- Links a floor flap to a pool cleaner's body, so that the flap can rise over obstacles while the link still closes the suction room.
- Datum: axis of the body's channel, middle of the link; sizes in mm.
- Channel: 5.4 diameter, open downward. Neighbouring links follow at 53.5.
- Duct wall: upright, 2.7 inboard.
- At rest the flap's hinge must hang 10.0 outboard and 26.1 below, and not swing further in.
- From there the link swings 38 degrees outward, up to a body rib whose lower edge is 10 outboard and 5.0 below.
- Flap: two knuckles of 5.4 bore with a 4.4 mouth, each from 12.3 to 26.5 off the middle. It must not slide sideways.
- Worst suction across the link: 34 kPa. It acts on the flap too, which reaches from its hinge 23.2 down to the floor.
- Flooded, gritty. 320,000 a year.

The hinge position gives a length of √(10.0² + 26.1²) = 28 mm between two parallel axes. The link is a flat plate with a 5 mm bead along each edge, one for the channel and one for the flap. The beads have 0.4 mm of play, so grit can wash through.

Acetal swings wet without wear pads and springs when the flap's knuckles snap over the bead. The plate is 1.8 mm thick. Full suction presses the link's ledge against the duct wall, and the 19 mm below the ledge overhang. They bend the plate there with 0.034 × 19² / 2 = 6.1 N mm per mm of width. The flap pulls the hinge inward with up to 0.034 × 23.2 = 0.79 N per mm, 17.7 mm lower than the ledge, which adds 14. Together that is 6 × 20.1 / 1.8² = 37 MPa, where acetal yields at about 60. But the ledge backs only 27 of the 53 mm: if that strip carried everything, it would see 73 MPa. So the thickness stays open until a first moulding, its ledge against a wall, has borne 60 N inward on its lower bead without staying bent. A width of 53 mm leaves only 0.5 mm to the next link.

A ledge 27 mm wide, 9 mm below the channel, reaches 6 mm inward and meets the duct wall at the rest angle. Outward, the plate itself meets the rib.

Two collars, 7.4 mm across, stand just inside the knuckles and keep the flap centred.

The part in OpenSCAD (millimetres):

```openscad
// Skirt bracket, drawn hanging straight down from the channel's axis, with +y outboard. At rest it leans 21 degrees outboard.

$fn = 96;

DRAFT = 0.6;
SKIRT_W = 53;
BEAD_D = 5;
CHANNEL_D = 5.4;
LINK_L = 28;
LINK_T = 1.8;
LINK_ANGLE = 21;
LINK_STOP_AT = 9;
LINK_STOP_HALF = 13.5;
KNUCKLE_W = 14;

// Extrudes a centred rectangle with draft: it narrows along the way.
module taper(size, depth, angle = DRAFT) {
    inset = depth * tan(angle);
    linear_extrude(height = depth, scale = [1 - 2 * inset / size[0], 1 - 2 * inset / size[1]])
        square(size, center = true);
}

module link() {
    rotate([90, 0, 90])
        linear_extrude(height = SKIRT_W, center = true) {
            translate([-LINK_T / 2, -LINK_L])
                square([LINK_T, LINK_L]);
            for (v = [0, -LINK_L])
                translate([0, v])
                    circle(d = BEAD_D);
        }

    // collars that keep the flap from sliding off
    for (side = [0, 1])
        mirror([side, 0, 0])
            translate([SKIRT_W / 2 - KNUCKLE_W - 0.5 - 2, 0, -LINK_L])
                rotate([90, 0, 90])
                    cylinder(h = 2, r = BEAD_D / 2 + 1.2);

    // the ledge that stops its inward swing on the wall of the duct
    translate([0, 0, -LINK_STOP_AT])
        rotate([90, 0, 0])
            taper([2 * LINK_STOP_HALF, LINK_T],
                  (CHANNEL_D / 2 + (LINK_STOP_AT - LINK_T / 2) * sin(LINK_ANGLE)) / cos(LINK_ANGLE));
}

link();
```
